Inside a pedal with flanges 28.7 mm apart, this piece forms the working face that pushes a hinged caster plate down and so lifts a machine. Measured from the pedal's pivot, the plate's hinge is 34 mm behind and 15 mm below, and the face it presses on lies 12 mm under that hinge. As the pedal turns 110° from nearly upright, the plate must go from 6.5° nose up to 2.6° nose down and then stay there under load without a catch. The force reaches 2.7 kN, sliding on grease. A caster stem with an M10 flange nut, 22 mm across, stands on the plate 74 mm from its hinge and must be cleared. Two go into each base, 10,000 a year.

The lift should come evenly and then lock itself, so the face has four stretches: a straight heel 10 mm long, a flank of 22 mm radius, a nose of 9 mm radius and a flat of 18 mm. The distance from the pivot grows from about 15.6 mm at the heel to 28.6 mm at the nose, then drops to 28.5 mm on the flat. The pedal has to lift the load by that 0.1 mm to come back, so the load holds it down. The flat ends before its toe can swing into the caster's nut.

The band is 3.42 mm S355, 28.7 mm wide, which fills the space between the flanges so it can be welded to both. With only two radii and no hollow, it can be formed in one press stroke and trimmed. It is powder coated with the pedal, and the face is greased.

CAD program (OpenSCAD, mm):

```openscad
/*
Cam band, in the axes of its pedal, the lever: the origin is the pivot.

x runs along the lever from its tail to its tip, z toward its tread; parked, x points nearly straight up.
*/

$fn = 96;

T = 3.42;  // 10 gauge
THIN = 2.66;  // 12 gauge
NECK_W = 34;
LEAN = 5;  // parked, forward of upright
BAND_W = NECK_W - 2 * THIN;  // the flanges leave the press sprung open, and the welding fixture closes them on it
CAM_HIGH = 28.5;  // the flat, from the pivot
CAM_STOP = 112;  // its angle
CAM_OVER = 6;  // how far that is past centre
CAM_FLANK_R = 22;
CAM_NOSE_R = 9;
CAM_BLEND = 83;
CAM_HEEL = 10;
CAM_FLAT = 18;
CAM_THROW = (CAM_HIGH - CAM_NOSE_R) / cos(CAM_OVER);  // from the pivot to the nose's centre

function toward(a) = [-cos(a), -sin(a)];

// [x, z] so far under the cam's face: at this angle from the lever's tail, then on along the tangent.
function cam_point(angle, inset = 0, run = 0) =
    let (
        nose = toward(CAM_STOP - CAM_OVER) * CAM_THROW,
        flank = nose - toward(CAM_BLEND) * (CAM_FLANK_R - CAM_NOSE_R),
        centre = angle > CAM_BLEND ? nose : flank,
        radius = angle > CAM_BLEND ? CAM_NOSE_R : CAM_FLANK_R
    )
    centre + toward(angle) * (radius - inset) + toward(angle + 90) * run;

// Points along the heel, the flank, the nose and the flat, with one at each degree of the arcs.
function cam_line(inset) = [
    cam_point(LEAN, inset, -CAM_HEEL),
    for (angle = [LEAN : CAM_STOP]) cam_point(angle, inset),
    cam_point(CAM_STOP, inset, CAM_FLAT)
];

face = cam_line(0);
back = cam_line(T);

rotate([90, 0, 0])
    linear_extrude(height = BAND_W, center = true)
        polygon(concat(face, [for (i = [len(back) - 1 : -1 : 0]) back[i]]));
```
